- Fan wheel that makes the suction in a robot vacuum. It draws filtered air from above and throws it outward into a scroll.
- Datum: the motor's front face, heights upward.
- Motor shaft: 2 mm, knurled, ending at 9.5. The housing's socket round it reaches to 1.6.
- Cover above: intake 37 across. Its underside is at 14.0 out to radius 24, then slopes to 11.1 at radius 30.7.
- The scroll's wall comes within 32 of the axis; above 9.9 the cover's lip comes within 30.8.
- Runs at 9,000 rpm, anticlockwise from above, on 1.5 mN m. Wanted: about 2.5 l/s.
- It must run true without balancing.
- 100,000 a year.

Suction comes from tip speed, and the torque limits the flow. At 56 mm across and 9,000 rpm the tip runs at 26 m/s. If the air leaves at about 18 m/s of swirl, the torque is 1.2 × 0.0025 × 0.028 × 18 = 1.5 mN m, just what the motor has. That is why the 14 vanes sweep backward: straight ones would add swirl and overload it at this flow.

The vanes are 1.2 thick on a 1.6 plate. They start inside the intake's radius and follow the cover at about 1 mm, falling from 6.3 high to 4.7 at the rim. The rim stays 2.8 mm off the cover's lip and 4 mm off the scroll's wall.

PP is light, and the stress at this speed is only about 2 MPa, at the vanes' roots. It is moulded from a gate at the hub, so it fills evenly and runs true. The blind bore, 1.96 across and 6.9 deep, stops on the shaft's end and sets the height.

The model, in FreeCAD:

```python
"""Impeller. Heights are from the floor under the robot: the motor's front face is at z = 40.2."""

import math
import FreeCAD as App
import Part
from FreeCAD import Vector

THIN = 1.6
RIB = 1.2
PUSH_GRIP = 0.04
LEAD_IN = 0.3
SHELF_Z = 58.5
FAN_FOAM_SET = 2.7
IMPELLER_R = 28
VANES = 14
EYE_D = 37
CONE_R = 31
IMPELLER_Z, VANE_T, VANE_PATH = 45.2, 1.2, ((16.5, 0), (22, -37), (27.2, -61))  # swept back to 26 degrees: 2.5 l/s take the motor's 1.5 mN m
SCROLL_TOP = 51.3
FAN_MOTOR_Z = 40.2
FAN_SHAFT_OUT = 9.5
SEAL_Z = SHELF_Z - FAN_FOAM_SET
PIN_D = 2


def lean(height, angle):
    return abs(height) * math.tan(math.radians(angle))


def polar(radius, angle, z=0):
    return Vector(radius * math.cos(math.radians(angle)), radius * math.sin(math.radians(angle)), z)


def turned(*profile):
    """A profile of (radius, height) revolved about z."""
    points = [Vector(r, 0, z) for r, z in profile]
    face = Part.Face(Part.makePolygon(points + points[:1]))
    return face.revolve(Vector(0, 0, 0), Vector(0, 0, 1), 360)


def slot_arc(path, width, z):
    """The outline of a round-ended slot along a clockwise arc through three polar points."""
    start, middle, end = [polar(r, a, z) for r, a in path]
    circle = Part.Circle(start, middle, end)
    centre, radius, half = circle.Center, circle.Radius, width / 2

    def beside(point, offset):
        return centre + (point - centre) * ((radius + offset) / radius)

    def beyond(point, offset):
        spoke = (point - centre) * (offset / radius)
        return point + Vector(-spoke.y, spoke.x, 0)

    arcs = [
        (beside(start, half), beside(middle, half), beside(end, half)),
        (beside(end, half), beyond(end, -half), beside(end, -half)),
        (beside(end, -half), beside(middle, -half), beside(start, -half)),
        (beside(start, -half), beyond(start, half), beside(start, half)),
    ]
    return Part.Wire([Part.Arc(*points).toShape() for points in arcs])


def bore(d, mouth, end, lead=LEAD_IN):
    """A cored hole with a lead-in at its mouth."""
    way = math.copysign(lead, end - mouth)
    return turned((0, mouth), (d / 2 + lead, mouth), (d / 2, mouth + way), (d / 2, end), (0, end))


plate, stop = IMPELLER_Z + THIN, FAN_MOTOR_Z + FAN_SHAFT_OUT
foot = FAN_MOTOR_Z + THIN + 1
tip = SEAL_Z - THIN - 1.1

# curved back from a fan that turns anticlockwise
vane = Part.makeLoft([
    slot_arc(VANE_PATH, VANE_T, plate),
    slot_arc(VANE_PATH, VANE_T - 2 * lean(tip - plate, 0.8), tip),
], True, True)

impeller = turned((0, foot), (2.6, foot), (2.8, IMPELLER_Z), (IMPELLER_R, IMPELLER_Z), (IMPELLER_R, plate), (2.8, plate), (2.5, stop + RIB), (0, stop + RIB))
impeller = impeller.multiFuse([vane.rotated(Vector(0, 0, 0), Vector(0, 0, 1), i * 360 / VANES) for i in range(VANES)])
impeller = impeller.removeSplitter()
impeller = impeller.cut(turned((EYE_D / 2 + 5.3, SEAL_Z - THIN - 0.8), (CONE_R, SCROLL_TOP - 1.1), (CONE_R, SEAL_Z)))
impeller = impeller.cut(bore(PIN_D - PUSH_GRIP, foot, stop))  # blind: the shaft's end is the stop

result = impeller.removeSplitter()
Part.show(result)
```
